- Turns the drive unit of a reach truck by 90 degrees each way, and hangs that unit in its slewing bearing.
- Datum: top face of the gearbox, on the steering axis.
- Below: the gearbox, with a centring pilot 110 across and 8 high.
- Above: the bearing's turning ring, bore 115, underside 34 up. Its fixed outer ring has its underside at the same height, from radius 89 to 120.
- Twelve M8 screws on a 139 circle clamp ring, gear and gearbox together.
- Pinion: 17 teeth, module 4, 20 degrees, 178 from the axis, from 5 to 35 up.
- An inductive switch, 12 across, looks down from 34 up at radius 128. It must see a mark when the wheel points straight ahead.
- 700 N m peak; 19.4 kN of wheel load passes through.
- Greased; 300 a year.

Centre distance and pinion settle the teeth: 2 x 178 / 4 - 17 = 72. At 700 N m the tooth force is 700 / 0.144 = 4.9 kN. On a 26 mm face that bends a tooth with roughly 110 MPa, easy for 42CrMo4. The blank is turned and the teeth are hobbed.

The rest is a clamped spacer. The hub is 34 thick between gearbox and bearing, with twelve 9 mm holes, and carries the wheel load in plain compression. Its 110 bore sits on the gearbox pilot, and a 5 mm high spigot enters the bearing's 115 bore, so both centre on one part.

The toothed rim runs from 6 to 32 up. That leaves 2 mm under the bearing's fixed ring, and the pinion overlaps the face at both ends. The switch's mark is a blind hole, 12.5 across and 4 deep, which leaves the rim closed below.

The model, in build123d:

```python
"""Ring gear."""

import math
from functools import cache
from build123d import *

CLEAR = {4: 4.5, 5: 5.5, 6: 6.6, 8: 9, 10: 11, 12: 13.5, 16: 17.5, 20: 22}
PILOT_PLAY = 0.05
CASE_PILOT = 110
MODULE = 4
RING_TEETH = 72
BACKLASH = 0.25
FACE_W = 26
RING_STEP = 6
RING_H = 34
SLEW_BORE = 115
SLEW_PITCH = 178
SLEW_IN = 139
SLEW_N = 12
SLEW_SPIGOT = 5
INDEX_R = 128
UP = (0, 0, 1)
BASE = (Align.CENTER, Align.CENTER, Align.MIN)
CUT = Mode.SUBTRACT


def section(*corners):
    """The half section of a round piece; a corner (r, z, c) is chamfered by c."""
    with BuildSketch() as shape:
        Polygon(*[c[:2] for c in corners], align=None)
        for c in corners:
            if len(c) > 2:
                chamfer(shape.vertices().sort_by_distance((c[0], c[1], 0))[0], c[2])
    return Plane.XZ * shape.sketch


def onward(start, angle, length):
    return (start[0] + length * math.cos(math.radians(angle)), start[1] + length * math.sin(math.radians(angle)))


def circle_of(pcd, count, start=0, centre=(0, 0)):
    return [onward(centre, start + 360 * k / count, pcd / 2) for k in range(count)]


def rod(d, z0, z1, *places, mode=Mode.ADD):
    """Cylinders from z0 to z1 at each place: a point or a Location."""
    with Locations(*(places or [(0, 0)])), Locations((0, 0, z0)):
        Cylinder(d / 2, z1 - z0, align=BASE, mode=mode)


def drilled(d, depth, *places):
    """Blind holes with the drill's point, down from each place."""
    point = d / 2 / math.tan(math.radians(59))
    with Locations(*places), Locations(Location((0, 0, -depth), (180, 0, 0))):
        Cone(d / 2, 0, point, align=BASE, mode=CUT)
    rod(d, -depth, 0, *places, mode=CUT)


def tooth_gaps(teeth):
    """The gaps between involute teeth of 20 degrees; a tooth stands on +x."""
    pitch_r = MODULE * teeth / 2
    base, root, tip = pitch_r * math.cos(math.radians(20)), pitch_r - 1.25 * MODULE, pitch_r + 1.2 * MODULE
    involute = lambda r: math.tan(math.acos(base / r)) - math.acos(base / r)
    half = lambda r: math.degrees((math.pi * MODULE / 2 + BACKLASH) / (2 * pitch_r) + involute(max(r, base)) - involute(pitch_r))
    start = max(base, root)
    flank = [onward((0, 0), half(r), r) for r in (start + (tip - start) * k / 5 for k in range(6))]
    foot = onward((0, 0), half(root) - math.degrees(0.08 * (start - root) / root), root)
    with BuildSketch() as gap:
        with BuildLine():
            Line((foot[0], 0), foot)
            if root < base:
                Line(foot, flank[0])
            Spline(*flank)
            Line(flank[-1], (flank[-1][0], 0))
            mirror(about=Plane.XZ)
        make_face()
        fillet([v for v in gap.vertices() if abs(v.X - foot[0]) < 0.01 and abs(v.Y) > 0.1], 0.33 * MODULE * (1 + 4 / teeth))  # as the hob's tip leaves it
    return [Rot(0, 0, (k + 0.5) * 360 / teeth) * gap.sketch for k in range(teeth)]


@cache
def ring_gear_blank():
    tip, hub, top, spigot = MODULE * (RING_TEETH + 2) / 2, SLEW_PITCH / 2 - 6, RING_STEP + FACE_W, (SLEW_BORE - PILOT_PLAY) / 2
    with BuildPart() as blank:
        revolve(section((CASE_PILOT / 2, 0, 1), (hub + 5, 0), (hub + 5, RING_STEP), (tip, RING_STEP), (tip, top), (hub, top), (hub, RING_H),
                        (spigot, RING_H), (spigot, RING_H + SLEW_SPIGOT, 0.8), (CASE_PILOT / 2, RING_H + SLEW_SPIGOT, 0.5)), Axis.Z)
    return blank.part


@cache
def make_ring_gear():
    with BuildPart() as gear:
        add(ring_gear_blank())
        extrude([f for gap in tooth_gaps(RING_TEETH) for f in gap.faces()], RING_H, dir=UP, mode=CUT)
        rod(CLEAR[8], 0, RING_H, *circle_of(SLEW_IN, SLEW_N), mode=CUT)
        drilled(12.5, 4, Pos(INDEX_R, 0, RING_STEP + FACE_W))
    return gear.part


result = make_ring_gear()
```
